- This is the part of a robot joint's case that bolts to the fixed link and surrounds a greased gear.
- Datum: its front joint face, z = 0, z running back.
- Front ring: spigot Ø42.79, 1.65 long, held by four M2.5 on Ø47 at 45° + 90° steps. The bearing race it carries, Ø41, reaches z = 1.80 and must be nipped by 0.05.
- Link screws from the front: M3 on Ø47, eight at 22.5° + 45° steps and four at 0° + 90° steps.
- Link screws from the side: eight M4, 45° apart from 0°, at z = 11.5.
- Fixed gear ring: face Ø50 at z = 20.5, pilot Ø37.99 from z = 18.5. Eight M2.5 screws on Ø45 at 22.5° + 45° steps; two Ø2.5 dowels at 0° and 180°.
- A flexing cup of Ø36 turns inside.
- Peak torque 60 N m. No grease may escape.
- Yearly need: 2,000.

Threads from three directions meet in this wall, and none may open the grease chamber. A Ø38 bore pilots the gear ring and clears the cup. With an outside of Ø53 that leaves 7.5 mm of wall.

The side M4 holes are drilled 5.8 deep at full diameter, and a 118° drill's point goes 1.0 deeper, so 0.7 mm stays closed. Front holes end at z = 8.25 at most, point included, 1.25 mm short of the side threads. At 60 N m each side screw sees 60 / 0.0265 / 8 = 283 N, which 4.7 mm of thread in 6061-T6 carries.

The front recess is Ø42.8 and 1.75 deep, 0.05 less than the race's reach, which gives the nip. At the rear, a step of Ø40.6 x 0.8 takes an O-ring of 1 mm cord, squeezed by a fifth. The dowels press into Ø2.48 holes.

It is turned from tube, since most of a solid bar would become chips, then drilled, tapped and anodised. The Ø42.8 and Ø38 seats and the dowel holes are masked, since a 10 µm film narrows a bore by about 0.01 mm, which is all the play the seats have.

CAD program (CadQuery, mm):

```python
"""Gear housing."""

import cadquery as cq

OD = 53
RING_T = 5
GEAR_L = 20.5
GEAR_AT = RING_T
EDGE = 0.3
SEAM = 0.2
PITCH = {2: 0.4, 2.5: 0.45, 3: 0.5, 4: 0.7}
TAP_DRILL = {2: 1.6, 2.5: 2.05, 3: 2.5, 4: 3.3}
RUN_OUT = 2  # pitches drilled beyond a blind thread
DOWEL_D, DOWEL_GRIP = 2.5, 0.02  # ISO 8734 m6, hardened: pressed in on one side, sliding on the other
DOWEL_TIGHT = DOWEL_D - DOWEL_GRIP
DOWEL_DRILL, REAM_SHORT = 2.35, 0.6  # drilled first, and so much deeper than a blind hole is reamed
XR_W = 5
XR_AT = 1.8
XR_BACK_AT = XR_AT + XR_W
NIP = 0.05  # each race stands so much proud of its room, so that the screws clamp it
RING_PCD = 47
RING_SCREW_TURN = 45
EIGHT_TURN = 22.5  # patterns of eight lie between the side threads
RING_SPIGOT_D, RECESS_L = 42.8, XR_BACK_AT - NIP - GEAR_AT
FRONT_THREAD_L = 6.5
SIDE_AT, SIDE_COUNT, SIDE_MOUTH_D = 16.5, 8, 4.3
SIDE_THREAD_L, SIDE_DRILL_L = 4.7, 5.8  # blind, so that the grease stays in
GEAR_BORE = 38
GLAND_D = 40.6
GLAND_L = 0.8
CASE_PCD, CASE_THREAD_L = 45, 6.5  # screws and dowels that join the housings
CASE_DOWEL_HOLE_L = 4.5


def section(*corners):
    """Half section of a round piece, from corners (diameter, z)."""
    return cq.Workplane("XZ").polyline([(d / 2, z) for d, z in corners]).close()


def drill_depth(m, thread_length):
    return thread_length + RUN_OUT * PITCH[m]


def tapped_hole(at, m, length):
    thread = at.circle(m / 2).extrude(length)
    return thread.union(at.circle(TAP_DRILL[m] / 2).extrude(drill_depth(m, length)))


def reamed_hole(at, d, length, drill=DOWEL_DRILL):
    ream = at.circle(d / 2).extrude(length)
    return ream.union(at.circle(drill / 2).extrude(length + REAM_SHORT))


gland = GEAR_L - GLAND_L
housing = section(
    (RING_SPIGOT_D + 2 * SEAM, 0),
    (OD - 2 * SEAM, 0),
    (OD, SEAM),
    (OD, GEAR_L - SEAM),
    (OD - 2 * SEAM, GEAR_L),
    (GLAND_D, GEAR_L),
    (GLAND_D, gland),
    (GEAR_BORE + 2 * EDGE, gland),
    (GEAR_BORE, gland - EDGE),
    (GEAR_BORE, RECESS_L + EDGE),
    (GEAR_BORE + 2 * EDGE, RECESS_L),
    (RING_SPIGOT_D, RECESS_L),
    (RING_SPIGOT_D, SEAM),
).revolve(360, (0, 0), (0, 1))

# each face's workplane looks into the housing
front = cq.Workplane("XY")
back = cq.Workplane("XY", origin=(0, 0, GEAR_L)).workplane(invert=True)

housing = (
    housing
    .cut(tapped_hole(front.polarArray(RING_PCD / 2, RING_SCREW_TURN, 360, 4), 2.5, FRONT_THREAD_L))
    .cut(tapped_hole(front.polarArray(RING_PCD / 2, EIGHT_TURN, 360, 8), 3, FRONT_THREAD_L))  # for the link's screws
    .cut(tapped_hole(front.polarArray(RING_PCD / 2, 0, 360, 4), 3, FRONT_THREAD_L))
    .cut(tapped_hole(back.polarArray(CASE_PCD / 2, EIGHT_TURN, 360, 8), 2.5, CASE_THREAD_L))
    .cut(reamed_hole(back.polarArray(CASE_PCD / 2, 0, 360, 2), DOWEL_TIGHT, CASE_DOWEL_HOLE_L))
)

# side thread with its 90 degree mouth, which runs on 1 mm outside the housing
side_hole = (
    cq.Workplane("XY", origin=(OD / 2, 0, SIDE_AT - GEAR_AT))
    .polyline([
        (1, 0),
        (1, SIDE_MOUTH_D / 2 + 1),
        (-(SIDE_MOUTH_D - 4) / 2, 4 / 2),
        (-SIDE_THREAD_L, 4 / 2),
        (-SIDE_THREAD_L, TAP_DRILL[4] / 2),
        (-SIDE_DRILL_L, TAP_DRILL[4] / 2),
        (-SIDE_DRILL_L, 0),
    ])
    .close()
    .revolve(360, (0, 0), (1, 0))
)
for i in range(SIDE_COUNT):
    housing = housing.cut(side_hole.rotate((0, 0, 0), (0, 0, 1), i * 360 / SIDE_COUNT))

result = housing
```
